On a toy car's driven axle, this gear takes the motor's speed down six to one and also stops the axle sliding inward. It meshes with an 8-tooth pinion of module 0.5 and 20°, profile shift +0.3, 5.2 mm over the tips and 2.7 mm at the root. The shaft centres lie between 14.02 and 14.20 mm. Measured outward from the steel bracket's face, the pinion spans 0.35 to 5.35 mm and a wheel hub begins at 6.15 mm; the axle floats 0.5 mm in total. The axle is plain, 2 mm thick. Torque reaches 0.56 mN·m, and side pushes on the wheel bring 15 N against the bracket. A child pushes the gear on with less than 60 N. It runs dry. Yearly need: 200,000.

Six to one on 8 teeth means 48 teeth, 25 mm over the tips. Tooth load is tiny, 0.56 / 12 = 0.05 N, so a disc 1.5 mm wide is ample. Moulded acetal runs without grease on both the pinion and the bracket.

The centres vary, so I thin the teeth by 0.2 mm. At 14.02 mm the gear's tips still clear the pinion's root by 14.02 - 12.5 - 1.35 = 0.17 mm. At 14.20 mm the contact ratio is about 1.2.

A hub 5 mm across and 1.9 mm long bears on the bracket. With the float centred it puts the disc 2.15 to 3.65 mm out, in the middle of the pinion, so the teeth stay covered as the axle moves.

The 2.1 mm bore has three lands 1.9 mm across. I estimate 50 N to push it on, which needs a test. A 0.5 mm fillet joins hub and disc.

The part in CadQuery (millimetres):

```python
"""Gear. The flat side lies on z = 0; the hub bears on the bracket."""

import math
import cadquery as cq

DRAFT = 1  # degrees, on moulded walls
LEAD_IN = 0.3  # at the mouths of bores and the ends of axles
LAND_COUNT = 3
AXLE_BORE, AXLE_GRIP = 2.1, 1.9  # the bore, and across its lands
HUB_LAND_W = 0.35
MODULE, PRESSURE_ANGLE = 0.5, 20
ROOT_ROUND = 0.16  # height of the round bottom between two teeth
GEAR_TEETH, GEAR_W = 48, 1.5
GEAR_ROOT_D, GEAR_THINNING = 22.3, 0.2
GEAR_HUB_D, GEAR_HUB_L, GEAR_HUB_FILLET = 5, 1.9, 0.5
GEAR_TIP_D = MODULE * (GEAR_TEETH + 2)


def slope(height):
    """What the draft takes off a wall of this height."""
    return height * math.tan(math.radians(DRAFT))


def polar(radius, degrees):
    return radius * math.cos(math.radians(degrees)), radius * math.sin(math.radians(degrees))


def push_bore(d, grip, land_w, length):
    """The room of a push-fit bore from z = 0, with a lead-in at both ends."""
    lands = (
        cq.Workplane("XY")
        .polarArray(d / 2, 0, 360, LAND_COUNT)
        .rect(grip / 2, land_w)
        .extrude(length)
    )
    core = cq.Workplane("XY").circle(grip / 2).extrude(length)
    mouth_r = d / 2 + LEAD_IN
    mouth = (
        cq.Workplane("XZ")
        .polyline([(0, 0), (mouth_r, 0), (0, mouth_r)])
        .close()
        .revolve(360, (0, 0), (0, 1))
    )
    return (
        cq.Workplane("XY")
        .circle(d / 2)
        .extrude(length)
        .cut(lands)
        .union(core)
        .union(mouth)
        .union(mouth.mirror("XY").translate((0, 0, length)))
    )


def involute_teeth(teeth, shift, tip_d, root_d, thinning):
    """A spur gear's outline, with a tooth on the +x axis."""
    angle = math.radians(PRESSURE_ANGLE)
    pitch_r = MODULE * teeth / 2
    base_r, root_r, tip_r = pitch_r * math.cos(angle), root_d / 2, tip_d / 2
    thickness = MODULE * (math.pi / 2 + 2 * shift * math.tan(angle)) - thinning

    def half_tooth(r):
        roll = math.acos(base_r / r)
        return math.degrees(thickness / (2 * pitch_r) + math.tan(angle) - angle - math.tan(roll) + roll)

    foot_r = root_r + ROOT_ROUND
    half_foot = half_tooth(foot_r)
    radii = [foot_r + (tip_r - foot_r) * (k / 4) ** 1.5 for k in range(5)]
    step = 360 / teeth
    outline = cq.Workplane("XY").moveTo(*polar(foot_r, -half_foot))
    for k in range(teeth):
        at = k * step
        rising = [polar(r, at - half_tooth(r)) for r in radii[1:]]
        falling = [polar(r, at + half_tooth(r)) for r in reversed(radii[:-1])]
        outline = (
            outline.spline(rising, includeCurrent=True)
            .threePointArc(polar(tip_r, at), polar(tip_r, at + half_tooth(tip_r)))
            .spline(falling, includeCurrent=True)
            .threePointArc(polar(root_r, at + step / 2), polar(foot_r, at + step - half_foot))
        )
    return outline.close()


teeth = involute_teeth(GEAR_TEETH, 0, GEAR_TIP_D, GEAR_ROOT_D, GEAR_THINNING)
bore = push_bore(AXLE_BORE, AXLE_GRIP, HUB_LAND_W, GEAR_W + GEAR_HUB_L)
hub = cq.Solid.makeCone(
    GEAR_HUB_D / 2, GEAR_HUB_D / 2 - slope(GEAR_HUB_L), GEAR_HUB_L, pnt=cq.Vector(0, 0, GEAR_W)
)
gear = (
    teeth.extrude(GEAR_W)
    .union(cq.Workplane(obj=hub))
    .edges(cq.selectors.NearestToPointSelector((0, 0, GEAR_W)))
    .fillet(GEAR_HUB_FILLET)
    .cut(bore)
)

result = gear
```
